A thin stainless plate lies on the plastic front of a pair of glasses. Four small anchors behind it receive the screws that hold the two together.

- The plate is 0.7 mm thick, and its face must stay unmarked by holes or heads.
- From the plate's back, the first 2.9 mm is acetate; the screw head bears on its far side.
- The anchor stands in a slot 2.6 mm high in that acetate and locates the plate up and down.
- The screw is M1.4 x 0.3 and reaches 2.2 mm beyond its head. It needs at least five pitches of thread.
- It is tightened to 0.03 N m, about 50 N of pull, and must always press on the acetate, at any tolerance.
- 24,000 a year.

The length settles the joint. The acetate under the head is 2.9 mm thick, and the boss is 2.6 mm long. The 0.3 mm difference means that the head always lands on acetate. A boss of 2.9 mm could stop the head first and leave the front loose.

The screw's tip ends 0.7 mm from the plate, so 1.9 mm of thread engages, over six pitches. The thread runs right through, which is simple to drill and tap.

At 2.5 mm across, the boss has 0.05 mm of clearance on each side in its slot, and a 0.55 mm wall round the thread.

It is 304 stainless, which welds to the plate by laser without a hole through the face. It is turned, tapped and parted from bar. Both ends have the same 0.2 mm chamfer, which takes the weld, so the boss can't be loaded into the jig the wrong way up.

The model, in FreeCAD:

```python
"""Boss. Either end may be the foot, whose chamfer takes the weld."""

import FreeCAD as App
import Part
from FreeCAD import Vector

BOSS_D = 2.5
BOSS_L = 2.6
BOSS_CHAMFER = 0.2
THREAD = 1.4

boss = Part.makeCylinder(BOSS_D / 2, BOSS_L)
rims = [e for e in boss.Edges if isinstance(e.Curve, Part.Circle)]
boss = boss.makeChamfer(BOSS_CHAMFER, rims)
boss = boss.cut(Part.makeCylinder(THREAD / 2, BOSS_L + 2, Vector(0, 0, -1)))

result = boss
Part.show(result)
```
